Two supports, one near each end, hold a circuit board with its display at 45 degrees behind a sloping front panel; that makes 2,000 a year. Each stands on one M4 screw in a chassis pad. Measured forward and up from that screw at the pad's top, the board's M3 holes are at (55.5, 88.5) and (92.3, 51.7) on its rear face. A power supply 30 mm high begins 17 mm forward. Behind, the foot of an orbiting heat sink reaches 13 mm forward, and sideways to 8 mm from the screw, at heights from 64 mm up and must never be touched. Board and display weigh about 150 g, the machine vibrates at up to 25 Hz, and a cable mount needs an M3 thread at a height of 34 mm.

The support has to rise through a slot between the supply and the orbiting sink, then reach forward over the supply. One bent strip does this: mild steel, 16 mm wide and 3 mm thick, laser cut, bent three times and zinc plated.

The riser's faces are 13 and 16 mm forward of the screw, so it passes the supply with 1 mm to spare. Carried straight up, it would pass the corner of the sink's foot by less than half a millimetre. It therefore bends forward by 35 degrees at about 54 mm, below that foot, and clears it by about 5 mm. A last bend of 100 degrees turns the strip down along the board at 45 degrees.

Strength does not set the thickness: half the load, 0.75 N at about 78 mm from the screw, is under 60 N mm. Three millimetres gives six turns of M3 thread, so the board and the cable mount screw straight into the strip without nuts.

CAD program (build123d, mm):

```python
"""Board strap. Forward is -Y. The origin is 7 mm behind the screw, level with the pad's top: the deck, which is DECK_Z above the table."""

import math
from build123d import *

SLOPE, PANEL_Y, PANEL_Z, PANEL_WALL = 45, -110.5, 101.5, 4.2
PANEL = Plane((0, PANEL_Y, PANEL_Z), (1, 0, 0), (0, -math.sin(math.radians(SLOPE)), math.cos(math.radians(SLOPE))))
BEZEL = (97, 28, 8)
PCB_T = 1.6
STANDOFF = 10
BOARD_H = 66
BOARD_Y = 15
BOARD_HOLES = (144, 52)
LCD_DEEP = PANEL_WALL + 1.5 + BEZEL[2]
BOARD_DEEP = LCD_DEEP + PCB_T + STANDOFF
CHASSIS_Z = 13
PAD_H = 10
STRAP_T = 3
STRAP_W = 16
STRAP_Y = -21.5
STRAP_TIE_Z = 34
STRAP_LEAN = 35  # from upright: a strap's back turns away below the foot of the orbiting sink
STRAP_SCREWS = [(s * BOARD_HOLES[0] / 2, -7) for s in (-1, 1)]
M4_CLEAR = 4.5
DECK_Z = CHASSIS_Z + PAD_H


def tan(degrees):
    return math.tan(math.radians(degrees))


def strip(t, *path):
    """The side view of sheet bent along a mid-line, with an inside radius of one thickness."""
    with BuildSketch() as side:
        with BuildLine():
            FilletPolyline(*path, radius=1.5 * t)
        trace(line_width=t)
    return side.sketch


def strap_path():
    """The mid-line of a board strap as (y, z) over the deck: foot, riser, back and slope."""
    mid = PANEL.offset(-BOARD_DEEP - PCB_T - STRAP_T / 2)
    low, high = (mid.from_local_coords((0, BOARD_Y + v)) - Vector(0, 0, DECK_Z) for v in (-BOARD_H / 2, BOARD_H / 2 + 7))
    return [(STRAP_SCREWS[0][1] + 7, STRAP_T / 2), (STRAP_Y, STRAP_T / 2), (STRAP_Y, high.Z - (STRAP_Y - high.Y) / tan(STRAP_LEAN)), (high.Y, high.Z), (low.Y, low.Z)]


STRAP_TIE_SEAT = Plane((0, STRAP_Y + STRAP_T / 2, STRAP_TIE_Z), (1, 0, 0), (0, 1, 0))

with BuildPart() as strap:
    with BuildSketch(Plane.YZ):
        add(strip(STRAP_T, *strap_path()))
    extrude(amount=STRAP_W / 2, both=True)
    with Locations((0, STRAP_SCREWS[0][1], STRAP_T)):
        Hole(M4_CLEAR / 2, STRAP_T)
    with Locations(Pos(0, 0, -DECK_Z) * PANEL.location * Pos(0, BOARD_Y, -BOARD_DEEP - PCB_T)):
        with GridLocations(0, BOARD_HOLES[1], 1, 2):
            Hole(1.5, STRAP_T)
    with Locations(STRAP_TIE_SEAT):
        Hole(1.5, STRAP_T)

result = strap.part
```
